When a robot vacuum cleaner stops, or its bin is carried to the dustbin, dirt must not fall back out through the inlet. Design the flap that prevents this. Moving air should open it, and it should close by itself when the air stops.

The inlet is a window in the bin's front wall, 140 mm wide and 13 mm high. Take its lower edge and its middle as datum. The wall's inner face leans slightly and is about 1.4 mm ahead of the hinge line. The hinge line is 16.6 mm up. Two cheeks stand inside the bin. At the hinge line they are 1.5 mm thick, with inner faces 72.8 mm to each side of the middle; they thicken slightly downward. Each has a slot 2.64 mm wide, open at the top; the bin's deck closes the slots later.

The flap must swing inward by 70°. The blower gives up to 6 kPa, and fine dust gets everywhere. 100,000 a year, dropped in by hand without tools.

Gravity closes this flap, so it needs no spring, only low weight, free pivots and a centre of gravity behind the hinge line.

It is one ABS moulding: a plate 144 mm wide, 18.1 mm high and 1.2 mm thick, with a 2.4 mm round bar along its top edge and a rib along its lower edge. The plate overlaps the inlet by 2 mm at each end and 1.5 mm below. Its lower edge rests against the leaning wall, and the gap above grows to 0.3 mm at the hinge line, or 0.4 mm with the pivots' play. That holds back dirt, though it is no airtight seal.

The rib is there for its weight. The plate lies wholly ahead of the hinge line, so without a rib it hangs 3.6° inward, and its lower edge stands 1.3 mm off the wall, where dust and grit can fall out. The rib stands on the inner face, flush with the lower edge: 140 mm long, 1.2 mm thick at its root and 10 mm deep. This brings the centre of gravity 1.1 mm behind the hinge line. Friction in the pivots can hold the flap ajar only within 0.6 mm of it (a coefficient of 0.5 times their radius of 1.2 mm), so the flap swings shut against the wall. Open by 70°, the rib reaches 3.6 mm above the hinge line, and stays 5.8 mm below the bin's filter.

The bar's ends stand out 2.8 mm and are the pivots. They drop into the slots with 0.24 mm of play, so that dust does not jam them, and reach right through the cheeks. The plate itself keeps more than 0.5 mm from each cheek.

The flap weighs about 5.4 g. Held open at 60°, its weight turns it back with only 0.52 N·mm, so about 22 pascals over its face keep it open, far less than the blower gives.

The mould parts through the pivots, which leaves their ends free of undercuts, and the gate is on the lower edge. The rib has 0.6° of draft and draws straight out of one half.

CAD program (CadQuery, mm):

```python
"""Bin flap, hanging down. Its hinge line is y = z = 0, the wall is toward -y, and the inlet's middle is at x = -2.
THROAT and FLAP_AT (y and z of the hinge) are places in the robot, with z from the ground."""

import cadquery as cq

THROAT = (-72, 68, 23, 36)  # x and z of the dirt's way into the bin
FLAP_AT, FLAP_X, FLAP_PIN_D = (68.7, 39.6), (-74, 70), 2.4
FLAP_RIB = (10, 1.2)  # depth and thickness at its root
DRAFT = 0.6  # on the rib

x0, x1 = FLAP_X
foot, (deep, thick) = THROAT[2] - 1.5 - FLAP_AT[1], FLAP_RIB

flap = (
    cq.Workplane("XY", origin=(x0, -1.2, foot))
    .box(x1 - x0, 1.2, -foot, centered=False)
    .edges("|Y")
    .fillet(1)
)

# its weight, behind the hinge line, shuts the flap
rib = (
    cq.Workplane("ZX", origin=((x0 + x1) / 2, 0, foot + thick / 2))
    .rect(thick, x1 - x0 - 4)
    .extrude(deep, taper=DRAFT)
)

pin = (
    cq.Workplane("YZ", origin=(x0 - 2.8, 0, 0))
    .circle(FLAP_PIN_D / 2)
    .extrude(x1 - x0 + 2 * 2.8)
)

result = flap.union(rib).union(pin)
```
